This part forms the floor, nose and tail of a small tracked robot's body, and carries its electronics and the ends of its lid. Measured back from the front axle and up from the ground, it closes two side walls standing 246 mm apart, whose profile has its floor at 54, vertical ends at -63 and 537 from 78 to 131 high, 45 degree slopes above and below them, and a deck at 181; each wall has notches for 30 mm tabs at 45 and 429. The lid's M3 screws stand at -3 and 477, four across each end, 232 mm over the outer pair. On the floor go two battery retainers, a motor driver that needs cooling, a circuit board and two breakers; a switch (12 mm bush) and a charge socket (8 mm) go in the tail, two aerials and a tether bracket in the nose. Damp ground; 60 a year.

At 60 a year I want no tooling and few seams, so floor, both ends and the supports for the lid's ends are one laser-cut sheet of 3 mm 5052 aluminium with eight bends of 3 mm inside radius. It welds and bends well, and the driver can use it as a heat sink.

The sheet is 246 mm wide and fits between the walls. Four tabs reach out 3 mm into their notches and locate everything for welding. At the top each end turns into a lip that reaches 23 mm in from the corner of the slope, enough for 4.2 mm holes for clinch nuts, and leaves 454 mm open between the lips for hands and motors.

The floor takes pressed studs and standoffs, so nothing hangs below it. The socket sits in the upright face, where rain doesn't run in, and the switch in the slope above, within easy reach. Four 4 mm drains in the floor's corners let water out.

CAD program (CadQuery, mm):

```python
"""Hull belly. Floor, nose and tail in one sheet, ending in the two lips that carry the lid."""

import cadquery as cq

WHEELBASE = 474  # from the front axle to the rear one
SHEET, BEND_R = 3, 3
HULL_W = 252
FLOOR_Z, CHIN_Z, BROW_Z, DECK_Z = 54, 78, 131, 181
NOSE = 63  # ahead of the front axle; the tail is alike
LIP_Y = 10
TAB_L = 30
TAB_Y = 45
DRAIN_D, DRAIN_X, DRAIN_Y = 4, 112, 28  # in the corners of the floor
LID_SCREW_X, LID_SCREW_Y, LID_ACROSS, LID_ALONG = 116, 3, 4, 6
BOX_D = 80
BOX_Y = 251
BRACKET_AT = (-91, 37)
BRACKET_SCREWS = ((18, -13), (18, 13))
AERIALS = ((71, 35), (78, 35))
AERIAL_HOLE = 2.6
SWITCH_AT, SWITCH_BUSH = (10, 35), 12  # on the tail's brow
SOCKET_AT, SOCKET_BUSH = (70, 38), 8  # on the tail's upright face, where rain doesn't run in
BUSH_PLAY, STANDOFF_D = 0.3, 4.2
CLINCH_HOLE = 4.2
BATTERY_H = 94
PAD_FITTED = 4
RETAINER_STUDS = ((-22, -25), (-22, 25))
DRIVER_AT = (55, 412)
DRIVER_HOLES = (60, 80)
BOARD_AT = (-48, 405)
BOARD_HOLES = (90, 54)
HOLDER_EAR = 13
BREAKER_Y = 257
BREAKER_APART = 22
MOTOR_RUN = (38, (322, 195))
CLEAR = {3: 3.4, 4: 4.5, 5: 5.5}
SIDES = (1, -1)  # left, right
WALL_OUT, WALL_IN = HULL_W / 2, HULL_W / 2 - SHEET
MID_Y, FLOOR_IN = WHEELBASE / 2, FLOOR_Z + SHEET
BATTERY_X = WALL_OUT + BOX_D - SHEET - PAD_FITTED - BATTERY_H  # the face with the terminals
RETAINER_X = BATTERY_X - PAD_FITTED
NOSE_BROW = cq.Plane(origin=(0, -NOSE, BROW_Z), xDir=(1, 0, 0), normal=(0, -1, 1))
TAIL_BROW = cq.Plane(origin=(0, WHEELBASE + NOSE, BROW_Z), xDir=(-1, 0, 0), normal=(0, 1, 1))
TAIL_FACE = cq.Plane(origin=(0, WHEELBASE + NOSE, CHIN_Z), xDir=(-1, 0, 0), normal=(0, 1, 0))
FLOOR = cq.Plane(origin=(0, 0, FLOOR_IN), xDir=(1, 0, 0), normal=(0, 0, 1))
DECK = cq.Plane(origin=(0, 0, DECK_Z), xDir=(1, 0, 0), normal=(0, 0, 1))
TABS_Y = (TAB_Y, WHEELBASE - TAB_Y)
DRAINS = [(side * DRAIN_X, y) for side in SIDES for y in (-DRAIN_Y, WHEELBASE + DRAIN_Y)]
LID_ROWS = [(WHEELBASE + 2 * LID_SCREW_Y) * k / (LID_ALONG - 1) - LID_SCREW_Y for k in range(LID_ALONG)]
LID_END_SCREWS = [(LID_SCREW_X * (2 * k / (LID_ACROSS - 1) - 1), y) for y in (LID_ROWS[0], LID_ROWS[-1]) for k in range(LID_ACROSS)]
BRACKET_HOLES = [(BRACKET_AT[0] + x, BRACKET_AT[1] + y) for x, y in BRACKET_SCREWS]
BATTERY_STUDS = [(side * (RETAINER_X + x), BOX_Y + y) for side in SIDES for x, y in RETAINER_STUDS]
DRIVER_STUDS = [(DRIVER_AT[0] + i * DRIVER_HOLES[0] / 2, DRIVER_AT[1] + j * DRIVER_HOLES[1] / 2) for i in SIDES for j in SIDES]
BREAKER_STUDS = [(MOTOR_RUN[0] - side * (BREAKER_APART / 2 + HOLDER_EAR), BREAKER_Y) for side in SIDES]
STANDOFFS = [(BOARD_AT[0] + i * BOARD_HOLES[0] / 2, BOARD_AT[1] + j * BOARD_HOLES[1] / 2) for i in SIDES for j in SIDES]


def both_sides(points):
    """A closed outline from its right half."""
    return [*points, *((-x, y) for x, y in reversed(points))]


def hull_outline():
    """The hull from the side, in y and z: a 45 degree chin and brow at each end."""
    chin, brow, half = CHIN_Z - FLOOR_Z, DECK_Z - BROW_Z, MID_Y + NOSE
    points = both_sides([(half - chin, FLOOR_Z), (half, CHIN_Z), (half, BROW_Z), (half - brow, DECK_Z)])
    return cq.Workplane("YZ", origin=(0, MID_Y, 0)).polyline(points).close()


belly = (
    hull_outline()
    .extrude(WALL_IN, both=True)
    .edges("|X")
    .fillet(BEND_R + SHEET)
    .faces("<X or >X")
    .shell(-SHEET)
    .cut(cq.Workplane(origin=(0, MID_Y, DECK_Z)).box(HULL_W, WHEELBASE - 2 * LIP_Y, 4 * SHEET))
)
tabs = (
    cq.Workplane(origin=(0, 0, FLOOR_Z))
    .pushPoints([(0, y) for y in TABS_Y])
    .rect(HULL_W, TAB_L)
    .extrude(SHEET)
)
belly = belly.union(tabs)

holes = [
    (FLOOR, DRAINS, DRAIN_D),
    (DECK, LID_END_SCREWS, CLINCH_HOLE),
    (FLOOR, BATTERY_STUDS, 4),
    (FLOOR, DRIVER_STUDS + BREAKER_STUDS, 3),
    (FLOOR, STANDOFFS, STANDOFF_D),
    (NOSE_BROW, BRACKET_HOLES, CLEAR[3]),
    (NOSE_BROW, AERIALS, AERIAL_HOLE),
    (TAIL_BROW, [SWITCH_AT], SWITCH_BUSH + BUSH_PLAY),
    (TAIL_FACE, [SOCKET_AT], SOCKET_BUSH + BUSH_PLAY),
]
for face, places, d in holes:
    belly = belly.cut(cq.Workplane(face).pushPoints(places).circle(d / 2).extrude(-SHEET))

result = belly
```
